The last pulley of a robot's roll drive turns a spline nut, and with it the tool. Heights are from the lower face of the nut's collar, upwards, in mm.

- Nut: Ø36 nose below the collar. The collar is Ø47.5, from 0 to 7, with six M3 threads in its lower face on Ø42.
- The nut's bearing has a fixed outer ring, Ø48, which reaches down to 24. The frame round it has its underside at 26.5.
- Belt: 3GT, 20 wide, centred at 15; the pulley has 72 teeth. The small pulley has a rim at each end, and these guide the belt.
- A fixed cover closes in underneath: radius 38 at −1, narrowing to 32 at −4.
- Peak torque 12 N m, with 350 N of belt pull.
- The part goes on from below, over the nose.
- Light weight helps, as it starts and stops with every move. 1,000 a year.

The screws are at height 0 but the belt is centred at 15, beside the nut. So the pulley is a cup: a 4 mm web under the collar, and a toothed ring that reaches up round it.

It is turned from 6061-T6 bar sold with 72 3GT grooves, so no teeth need cutting. The ring is 21 mm long for the 20 mm belt, from 4.5 to 25.5. Its Ø50 bore leaves 1 mm round the fixed bearing ring, which dips 1.5 mm into the cup.

Below the teeth the outside drops to Ø60. Full Ø68 bar would hit the cover at −4, where its radius is 32.

The web's Ø36 bore centres the pulley on the nose. Six M3 screws at 21 mm radius share the 12 N m, 12 / (6 × 0.021) = 95 N each, which their clamping carries by friction.

The part in build123d (millimetres):

```python
"""Spline pulley."""

import functools
import math
from typing import NamedTuple
from build123d import *

UP = (0, 0, 1)
PITCH = {3: 0.5, 4: 0.7, 5: 0.8, 6: 1, 8: 1.25}  # ISO metric coarse
CLEAR = {3: 3.4, 4: 4.5, 5: 5.5, 6: 6.6, 8: 9}  # ISO 273 medium
POINT = 140  # drill point


class Holes(NamedTuple):
    """Like holes: their mouths, the way into the metal, and a counterbore (diameter, depth)."""
    kind: str
    at: list
    way: tuple
    d: float
    depth: float
    blind: bool = False
    sink: tuple = (0, 0)


def polar(r, angle):
    return r * math.cos(math.radians(angle)), r * math.sin(math.radians(angle))


def circle(r, angles, z=0, x=0):
    return [(x + polar(r, a)[0], polar(r, a)[1], z) for a in angles]


def spaced(count, first=0):
    return [first + k * 360 / count for k in range(count)]


def level(points, z):
    return [(p[0], p[1], z) for p in points]


def slope(angle):
    return math.tan(math.radians(angle))


BELT_PITCH = 3
BELT_LAND = 0.38
BELT_TOOTH = [(1.16, 0), (0.99, 0.06), (0.9, 0.22), (0.79, 0.57), (0.61, 0.88), (0, 1.14)]  # half a tooth, and of its groove, as (across, deep): arcs of R0.25, R1.52 and R0.85
SECOND_BELT = (18, 72, 137)
WIDE_BELT = 20
SECOND_BELT_Z = 403


def pitch_r(teeth):
    return teeth * BELT_PITCH / (2 * math.pi)


def tip_r(teeth):
    return pitch_r(teeth) - BELT_LAND


def bar_r(teeth):
    """Where a pulley's profile runs outside the bar."""
    return tip_r(teeth) + 0.5


PINION_T = WIDE_BELT + 1
PINION_Z = SECOND_BELT_Z - PINION_T / 2
NUT_D = 48
NOSE_D = 36
SPLINE_COLLAR_Z = 388
SPLINE_SCREWS = circle(21, spaced(6))
CUP_WEB, CUP_D, CUP_TEETH = 4, 60, (PINION_Z - SPLINE_COLLAR_Z, PINION_Z + PINION_T - SPLINE_COLLAR_Z)
CUP_PROFILE = [(NOSE_D / 2, -CUP_WEB, 0.3), (CUP_D / 2, -CUP_WEB, 0.5), (CUP_D / 2, CUP_TEETH[0]), (bar_r(SECOND_BELT[1]), CUP_TEETH[0]), (bar_r(SECOND_BELT[1]), CUP_TEETH[1]),
               (NUT_D / 2 + 1, CUP_TEETH[1], 0.5), (NUT_D / 2 + 1, 0), (NOSE_D / 2, 0, 0.3)]
CUP_HOLES = {"nut": Holes("drill", level(SPLINE_SCREWS, -CUP_WEB), UP, CLEAR[3], CUP_WEB)}


def corners(profile):
    """The profile's points, with a chamfer where a point has a third number."""
    out = []
    for k, point in enumerate(profile):
        here = Vector(*point[:2])
        beside = [profile[k - 1], profile[(k + 1) % len(profile)]] if len(point) > 2 else []
        out += [tuple(here + (Vector(*p[:2]) - here).normalized() * point[2])[:2] for p in beside] or [point]
    return out


def outline(points, plane=Plane.XY):
    return Face(Wire.make_polygon([plane.from_local_coords((*p, 0)) for p in points]))


def turn(profile, x=0, mode=Mode.ADD):
    """Revolves a profile of (radius, z) about an upright axis."""
    revolve(outline([(x + r, z) for r, z in corners(profile)], Plane.XZ), Axis((x, 0, 0), UP), mode=mode)


def pilot_depth(holes):
    return holes.depth + (2 * PITCH[holes.d] if holes.kind == "tap" else 0.6 * (holes.kind == "ream")) * holes.blind


def pilot_d(holes):
    return {"drill": holes.d, "ream": round(holes.d - 0.2, 1), "tap": round(holes.d - PITCH.get(holes.d, 0) + 0.01, 1)}[holes.kind]


def seats(holes, lift=0):
    """Where the screws of these holes bear."""
    way = Vector(holes.way)
    return [Location(Plane(Vector(p) + way * (holes.sink[1] - lift), z_dir=-way)) for p in holes.at]


def drill(*groups):
    for holes in groups:
        r, core, (sink_d, sink_depth) = holes.d / 2, pilot_d(holes) / 2, holes.sink
        mouth = [(sink_d / 2, 0), (sink_d / 2, -sink_depth), (r, -sink_depth)] if sink_d else [(r, 0)]
        tip = [(core, -holes.depth), (core, -pilot_depth(holes))] if holes.blind and core < r else []
        end = pilot_depth(holes) + core / slope(POINT / 2) * holes.blind
        tool = Solid.revolve(outline([(0, 0), *mouth, (r, -holes.depth), *tip, (0, -end)], Plane.XZ), 360, Axis.Z)
        with Locations(*seats(holes, sink_depth)):
            add(tool, mode=Mode.SUBTRACT)


def toothed_wire(places):
    """Belt teeth, or the grooves that take them, with the lands between; each place turns (across, deep) into a point."""
    tooth = [(-u, deep) for u, deep in BELT_TOOTH] + BELT_TOOTH[-2::-1]
    rows = [[place(*p) for p in tooth] for place in places]
    return Wire([edge for row, after in zip(rows, rows[1:] + rows[:1])
                 for edge in (*[Edge.make_three_point_arc(*row[k:k + 3]) for k in range(0, len(row) - 1, 2)], Edge.make_line(row[-1], after[0]))])


def pulley_plan(teeth, z=0):
    """The section of toothed bar; a land stands on the x axis."""
    r = tip_r(teeth)
    groove = lambda middle, u, deep: (*polar(r - deep, middle + math.degrees(math.asin(u / (r - deep)))), z)
    return Face(toothed_wire([functools.partial(groove, middle) for middle in spaced(teeth, 180 / teeth)]))


def turn_from_bar(teeth, profile):
    """What a turned profile leaves of toothed bar."""
    heights = [p[1] for p in profile]
    extrude(pulley_plan(teeth, min(heights) - 1), max(heights) - min(heights) + 2, dir=UP)
    turn(profile, mode=Mode.INTERSECT)


with BuildPart() as pulley:
    turn_from_bar(SECOND_BELT[1], CUP_PROFILE)
    drill(*CUP_HOLES.values())

result = pulley.part
```
